This shaft carries a track drive's torque out of a sealed box into pool water, at 88 rpm and up to 2 N m, with 125 N of tooth force about 43 mm from the box's outer face. Measured outward from that face, it meets a coupling disc with a slot 4.06 mm wide and 4.1 mm deep that opens at 8 mm, a 10 x 19 x 5 ball bearing at 10.5 mm, two 8 mm lip seals from 16.5 to 30.5 mm, an 8 mm plain bush up to 34.5 mm, and from 36 to 48 mm the 7 mm bore of a pinion, which has flats 5 mm apart and is retained by an M3 screw. The bearing is pressed on from the outer end, the shaft is then pushed outward through the fitted seals, and 60,000 are needed a year.

Seals and bearings need round, smooth seats, and the outer end stands in chlorinated water. The shaft is therefore turned from 316 bar, milled at both ends, and ground where the bearing and seals run.

Diameters step down outward. A 12 mm collar stops the bearing on its 10 mm seat; the seal track is 8 mm, so the bearing slides over it without touching. A cone of about 20° leads down to the 7 mm end. The lips pass clear of the flats and ride up the cone.

The inner end is a tang 4 mm thick, 12 mm wide and 4.2 mm long. It stops 0.4 mm short of the slot's floor, so the coupling can float.

The weakest section is the flatted end with its M3 hole. Counted as a 5 mm round with a 3 mm hole, 2 N m gives 94 MPa of shear. The tooth force, 4 mm beyond the thread's end, adds 50 MPa of bending. Together that is equivalent to 170 MPa, below the roughly 205 MPa at which annealed 316 yields. The thread is 9 mm deep.

CAD program (build123d, mm):

```python
"""Output shaft."""

import math
from functools import cache
from build123d import *

DRAFT = 0.6
SIDES = (1, -1)
DOWN = (0, 0, -1)
ADD = Mode.ADD
CUT = Mode.SUBTRACT
BASE = (Align.CENTER, Align.CENTER, Align.MIN)
WHEEL_X = 146
BOX_X = 110
BEARING_AT = 10.5
BEARING_BORE = 10
BEARING_W = 5
BEARING_END = BEARING_AT + BEARING_W
SHAFT_D, SHAFT_HEAD, HUB_AT, SHAFT_END = 8, 12, WHEEL_X - BOX_X, 48
STUB_D, SHAFT_FLAT, SHAFT_CONE, SHAFT_TAP = 7, 2.5, 1.4, 9  # the end of each shaft
TANG = 4
TANG_L = 4.2
SHAFT_SHOULDER = 8.5


def lean(height, draft=DRAFT):
    return height * math.tan(math.radians(draft))


def pegs(spots, way, d, length, mode=ADD, draft=DRAFT):
    """Round bosses or holes of diameter d at each spot, narrowing along way."""
    with Locations(*[Plane(spot, z_dir=way) for spot in spots]):
        if draft:
            Cone(d / 2, d / 2 - lean(length, draft), length, align=BASE, mode=mode)
        else:
            Cylinder(d / 2, length, align=BASE, mode=mode)


def outline(points, radii=0):
    """A closed polygon, with one radius or one for each corner."""
    points = [Vector(p) for p in points]
    radii = radii if isinstance(radii, (list, tuple)) else [radii] * len(points)
    arcs, ends = [], []
    for a, b, c, r in zip(points[-1:] + points[:-1], points, points[1:] + points[:1], radii):
        u, v = (a - b).normalized(), (c - b).normalized()
        half = math.acos(u.dot(v)) / 2
        ends.append((b + u * (r / math.tan(half)), b + v * (r / math.tan(half))))
        arcs.append([Edge.make_three_point_arc(ends[-1][0], b + (u + v).normalized() * (r / math.sin(half) - r), ends[-1][1])] if r else [])
    return Wire([e for k, arc in enumerate(arcs) for e in (Edge.make_line(ends[k - 1][1], ends[k][0]), *arc)])


def block(xs, ys, zs, along="z", r=0, draft=DRAFT):
    """A box with corner radius r that narrows by the draft from the first to the second value along its axis."""
    spans = dict(x=xs, y=ys, z=zs)
    start, end = spans[along] if draft >= 0 else spans[along][::-1]
    first, second = {"x": "yz", "y": "zx", "z": "xy"}[along]
    grow = lean(abs(end - start), max(-draft, 0))
    w, h = (abs(spans[k][1] - spans[k][0]) / 2 + grow for k in (first, second))
    foot = Face(outline([(-w, -h), (w, -h), (w, h), (-w, h)], r + grow if r else 0))
    solid = Solid.extrude_taper(foot, (0, 0, abs(end - start)), abs(draft)) if draft else Solid.extrude(foot, (0, 0, abs(end - start)))
    unit = lambda k: Vector(*(float(k == axis) for axis in "xyz"))
    return Plane(Vector(*(start if k == along else sum(spans[k]) / 2 for k in "xyz")), x_dir=unit(first), z_dir=unit(along) * (end - start)) * solid


def both(xs):
    return [tuple(s * x for x in xs) for s in SIDES]


def turned(profile, mode=ADD):
    """A profile of (radius, z) turned about z."""
    add(Solid.revolve(Face(outline([(r, 0, z) for r, z in profile])), 360, Axis.Z), mode=mode)


def shaft_end(hub, end):
    """Steps a shaft down by a 20 degree cone to an end with two flats and an M3 hole: the seals' lips pass clear of the flats, and ride up the cone."""
    r = STUB_D / 2
    turned([(SHAFT_D / 2, hub - SHAFT_CONE), (SHAFT_D, hub - SHAFT_CONE), (SHAFT_D, end), (r - 0.5, end), (r, end - 0.5), (r, hub)], CUT)
    add([block(xs, (-5, 5), (hub, end), draft=0) for xs in both((SHAFT_FLAT, 5))], mode=CUT)
    pegs([(0, 0, end)], DOWN, 3, SHAFT_TAP, CUT, 0)
    pegs([(0, 0, end)], DOWN, 2.5, SHAFT_TAP + 2, CUT, 0)


@cache
def make_output_shaft():
    """Its tang lies in the coupling disc and its two flats in the pinion. The bearing's seat is 2 mm larger than the seals' track, so that the bearing passes that freely."""
    r, seat, head, start = SHAFT_D / 2, BEARING_BORE / 2, SHAFT_HEAD / 2, SHAFT_SHOULDER - TANG_L
    with BuildPart() as shaft:
        turned([(0, start), (head - 0.4, start), (head, start + 0.4), (head, BEARING_AT), (seat, BEARING_AT), (seat, BEARING_END), (seat - 0.3, BEARING_END + 0.5), (r, BEARING_END + 0.5), (r, SHAFT_END), (0, SHAFT_END)])
        add([block(xs, (-7, 7), (0, SHAFT_SHOULDER), draft=0) for xs in both((TANG / 2, 7))], mode=CUT)
        shaft_end(HUB_AT, SHAFT_END)
    return shaft.part


result = make_output_shaft()
```
